To drive up a wall, a pool robot must be almost weightless under water. Two floats, one on each side, sit on the cover of its sealed box. Datum: the cover's top, midway between the float's two pegs; x outward, y to the tail, z up (mm).

- Displace at least 0.22 litre each.
- Pegs: upright blades at y ±32, 2.6 × 8 at their roots, 2.1 × 7.5 at their tips, 23.5 high. Crossed blades, 14 wide, end at z 3.5 and carry the float.
- Screw heads on the cover rise to 2.9 and must stay free.
- Room: x −30 to 28, y up to 45, z up to 71.
- It must stay put by itself, pushing upward with about 2.4 N.
- Chlorinated water, down to 2.7 m.
- Two a robot, 60,000 a year; fitted by hand.

Lift is volume, so the float is a plain block that uses the room: 53 × 84 × 60 mm. With its taper it displaces about 0.25 litre, which is 2.4 N before its own weight.

Closed-cell foam needs no sealed skin that could leak, and it can be blown to shape in a shut mould. The sides lean by 2° so that it comes out. The upright edges are rounded to 6 mm and the upper ones to 3.5 mm.

No screw or glue is used. Two slots in the underside, 1.8 × 7.2 mm at their mouths and 20.5 mm deep, taper with the pegs and are 0.7 mm narrower all the way up. The foam grips the blades as it is pushed on. It comes to rest on the crossed blades at 3.5 mm, 0.6 mm above the screw heads.

How much lift the foam loses at 2.7 m, under 26.5 kPa, has to be tested. So has its grip after months on the pegs: 2.4 N over some 800 mm² of blade asks for only 3 kPa of friction, but squeezed foam slackens, and the blades taper the way the float pushes.

The model, in build123d:

```python
"""Float. Its origin is the middle of its underside, which lies 3.5 above the cover's top."""

import math
from build123d import *

FINE = 0.6  # draft of the slots
SUB = Mode.SUBTRACT
FLOAT = (53, 84, 60)
FLOAT_PEGS = (-32, 32)


def lean(length, degrees=FINE):
    return length * math.tan(math.radians(degrees))


def polygon(points):
    return Face(Wire.make_polygon(points))


def rounded(x0, x1, y0, y1, radius, z=0):
    face = polygon([(x0, y0, z), (x1, y0, z), (x1, y1, z), (x0, y1, z)])
    return face.fillet_2d(radius, face.vertices()) if radius else face


def ruled(*faces):
    return Solid.make_loft([f.outer_wire() for f in faces], ruled=True)


def rib(x0, x1, y0, y1, root, tip, radius=0, draft=FINE):
    """A drafted block with that plan at its root; a negative draft widens it."""
    (x0, x1), (y0, y1), d = sorted((x0, x1)), sorted((y0, y1)), lean(abs(tip - root), draft)
    return ruled(rounded(x0, x1, y0, y1, radius, root), rounded(x0 + d, x1 - d, y0 + d, y1 - d, radius and radius - d, tip))


wide, long, high = FLOAT
with BuildPart() as part:
    add(rib(-wide / 2, wide / 2, -long / 2, long / 2, 0, high, 6, 2))
    fillet(part.edges().group_by(Axis.Z)[-1], 3.5)
    with Locations(*((0, y) for y in FLOAT_PEGS)):
        add(rib(-0.9, 0.9, -3.6, 3.6, 0, 20.5), mode=SUB)  # 0.7 tight on the pegs

result = part.part
```
